Three steel shafts and two bearings lie in open half-round saddles on the right of a pool cleaner. One part must hold them all down. Sizes are outward from the cleaner's middle, then ahead of or behind the wheel axis; everything centres on the seam plane.

- Shafts: 6.35 mm, at 15 mm behind, 7.5 mm ahead and 37.5 mm ahead. They end at 76.4 mm. Gears on them turn inboard of 37 mm.
- Bearings: 20 mm outside, 72.5 mm ahead, at 56.2 to 72.2 mm and 91.2 to 107.2 mm. Each has a 24 x 2 mm flange at its inner end. The outer one must not move endwise. The right wheel's 12 mm drive shaft turns in both.
- Side wall: 104 mm.
- Bosses for 3.5 mm screws, flush with the seam: 81 mm out and 85.5 ahead; 82.5 out and 51.5 ahead; 54 out and 4 behind.
- Upward loads with the turbine stalled: 115 N on the outer bearing, about 50 N on a shaft.
- Under water; removed for service. 20,000 a year.

A flat plate with half sleeves does the whole job in one moulding, drawn straight up with no slides. Acetal takes up little water, so the sleeves keep their fit. The plate is 2.5 mm thick, and the sleeves, 2.3 mm thick, also stiffen it.

The hard case is the outer bearing. Its 115 N acts 42 mm from the inner end of the bearings' sleeve, on which the part tips, and the two front screws sit about 23 mm from that end, so they share 115 x 42/23 = 210 N, of which the one nearer the shaft takes about 130 N. They stand on both sides of the drive shaft so that neither takes it alone.

Between the two bearings the sleeve narrows from 12.3 to 8.9 mm radius, because the front screw is only 13 mm from the shaft's axis and its head needs the room. A groove takes the outer bearing's flange and stops it endwise; the sleeve swells to 14.4 mm radius there to keep its wall.

The part in build123d (millimetres):

```python
"""Shaft retainer. Clamps the turbine shaft, both idler pins and the right drive shaft's bearings in their saddles.

Origin in the cleaner's middle, on the wheel axis and the seam plane; outward is -x, ahead is -y."""

import math
from build123d import *

WALL = 2.5
RIB = 2.2                    # end wall of a bearing's sleeve, toward the waist
DRAFT = 0.6
SCREW_CLEAR_D = 3.8
HALF_W = 106.5
PIN_D = 6.35
PIN_X = 76.4                                        # outer ends of shaft and idler pins
TRAVEL_M, TURBINE_TEETH, IDLER_TEETH, DRIVE_TEETH = 1.25, 12, 24, 32
PINION_TEETH = 10
RING_TEETH = 126
DRIVE_Y = -TRAVEL_M * (RING_TEETH - PINION_TEETH) / 2
IDLER_Y = (DRIVE_Y + TRAVEL_M * (DRIVE_TEETH + 3 * IDLER_TEETH) / 2, DRIVE_Y + TRAVEL_M * (DRIVE_TEETH + IDLER_TEETH) / 2)
TURBINE_Y = IDLER_Y[0] + TRAVEL_M * (IDLER_TEETH + TURBINE_TEETH) / 2
DRIVE_D = 12
BUSH_D = 20
BUSH_L = 16
BUSH_X = (-91.2, -56.2, 103.6)                      # faces of the flanges; the third bearing is on the cleaner's left, and not held here
FRONT_SCREW_Y = DRIVE_Y - 13                        # screws on both sides of the drive shaft hold it down against the wheels' teeth
RETAINER_SCREWS = [(-81, FRONT_SCREW_Y, 0), (-54, 4, 0), (-82.5, -51.5, 0)]
INSIDE_X = HALF_W - WALL
DECK_X = INSIDE_X - 0.7                             # outer edge of the retainer


def tan(degrees):
    return math.tan(math.radians(degrees))


def edges_through(points):
    """A closed chain of lines; a point marked "arc" is the middle of an arc between its neighbours."""
    edges, count = [], len(points)
    for k, point in enumerate(points):
        after = points[(k + 1) % count]
        if len(point) == 2:
            edges.append(Edge.make_line(point, after) if len(after) == 2 else Edge.make_three_point_arc(point, after[:2], points[(k + 2) % count]))
    return edges


def anticlockwise(points):
    return sum(a[0] * b[1] - a[1] * b[0] for a, b in zip(points, points[1:] + points[:1])) > 0


def inset(points, by):
    """The same outline, moved inward."""
    edges, way, moved = edges_through(points), by if anticlockwise(points) else -by, []
    left = lambda edge, at: Vector(0, 0, 1).cross(edge % at)
    for before, edge in zip(edges[-1:] + edges, edges):
        a, b = left(before, 1), left(edge, 0)
        corner = edge @ 0 + (a + b) * way / (1 + a.dot(b))
        moved.append((corner.X, corner.Y))
        if edge.geom_type == GeomType.CIRCLE:
            middle = edge @ 0.5 + left(edge, 0.5) * way
            moved.append((middle.X, middle.Y, "arc"))
    return moved


def sketch(points, plane=Plane.XY, at=0):
    return plane.offset(at) * Face(Wire(edges_through(points)))


def rectangle(x0, x1, y0, y1, r=0):
    if not r:
        return [(x0, y0), (x1, y0), (x1, y1), (x0, y1)]
    c = r * (1 - math.sqrt(0.5))
    return [(x0 + r, y0), (x1 - r, y0), (x1 - c, y0 + c, "arc"), (x1, y0 + r), (x1, y1 - r), (x1 - c, y1 - c, "arc"), (x1 - r, y1),
            (x0 + r, y1), (x0 + c, y1 - c, "arc"), (x0, y1 - r), (x0, y0 + r), (x0 + c, y0 + c, "arc")]


def tapered(plane, *levels):
    """A ruled solid through (outline, height) levels; a polygon's sides are true planes."""
    if any("arc" in point for point in levels[0][0]):
        return Solid.make_loft([sketch(points, plane, at).outer_wire() for points, at in levels], ruled=True)
    rings = [[plane.from_local_coords((*point, at)) for point in points] for points, at in levels]
    sides = [[a[k - 1], a[k], b[k], b[k - 1]] for a, b in zip(rings, rings[1:]) for k in range(len(a))]
    return Solid(Shell([Face(Wire.make_polygon(corners)) for corners in (rings[0], rings[-1], *sides)]))


def prism(points, start, end, draft=DRAFT, plane=Plane.XY):
    """An extrusion that has its outline at start and leans in toward end by the draft (out, if that is negative)."""
    if not draft:
        return Solid.extrude(sketch(points, plane, start), plane.z_dir * (end - start))
    return tapered(plane, (points, start), (inset(points, abs(end - start) * tan(draft)), end))


def block(x0, x1, y0, y1, start, end, draft=DRAFT, r=0):
    return prism(rectangle(x0, x1, y0, y1, r), start, end, draft)


def turned(points):
    """A solid of revolution about z, from its (radius, z) outline."""
    return Solid.revolve(sketch(points, Plane.XZ), 360, Axis.Z)


def peg(d, start, end, at=(0, 0), draft=DRAFT, plane=Plane.XY):
    far = d / 2 - abs(end - start) * tan(draft)
    return plane.location * Pos(*at) * turned([(0, start), (d / 2, start), (far, end), (0, end)])


def bar(d, x0, x1, y, z=0):
    """A cylinder along x."""
    return peg(d, x0, x1, (y, z), 0, Plane.YZ)


def arch(radius, x0, x1, y):
    """Half a sleeve along x, standing on the seam plane."""
    return bar(2 * radius, x0 - 1, x1 + 1, y) & block(x0, x1, y - 20, y + 20, 0, 20)


pins, waist = (TURBINE_Y, *IDLER_Y), DRIVE_D / 2 + 0.6
outer, inner = BUSH_X[0] + 2.5, BUSH_X[1] - BUSH_L - 0.4      # between the bearings it narrows, to make room for a screw
with BuildPart() as retainer:
    add(prism([(-37.5, TURBINE_Y + 8), (-PIN_X - 3, TURBINE_Y + 8), (-PIN_X - 3, -38), (-97, DRIVE_Y + 14), (-97, DRIVE_Y + 5), (-59, DRIVE_Y + 5), (-59, -52), (-37.5, -45)], 0, WALL))
    add(block(outer + 0.5, inner - 0.5, FRONT_SCREW_Y - 5, DRIVE_Y, 0, WALL))
    add([arch(PIN_D / 2 + 2.3, -PIN_X - 2.5, -37.8, y) for y in pins] + [arch(waist + 2.3, outer, inner, DRIVE_Y)])
    add([arch(BUSH_D / 2 + 2.3, x0, x1, DRIVE_Y) for x0, x1 in ((-DECK_X, outer + RIB), (inner - RIB, -58.3))])
    add(arch(BUSH_D / 2 + 4.4, BUSH_X[0] - 4.2, BUSH_X[0] + 2.2, DRIVE_Y))
    add([bar(PIN_D, -PIN_X - 0.2, -36, y) for y in pins] + [bar(2 * waist, -105, -57, DRIVE_Y)], mode=Mode.SUBTRACT)
    add([bar(BUSH_D, -105, outer, DRIVE_Y), bar(BUSH_D, inner, -57, DRIVE_Y)], mode=Mode.SUBTRACT)
    add(Plane.YZ.location * Pos(DRIVE_Y, 0, BUSH_X[0] - 1) * turned([(0, -1.3), (BUSH_D / 2 + 2.2, -1.15), (BUSH_D / 2 + 2.2, 1.15), (0, 1.3)]), mode=Mode.SUBTRACT)
    with Locations(*RETAINER_SCREWS):
        add(peg(SCREW_CLEAR_D, -1, 4, draft=0), mode=Mode.SUBTRACT)

result = retainer.part
```
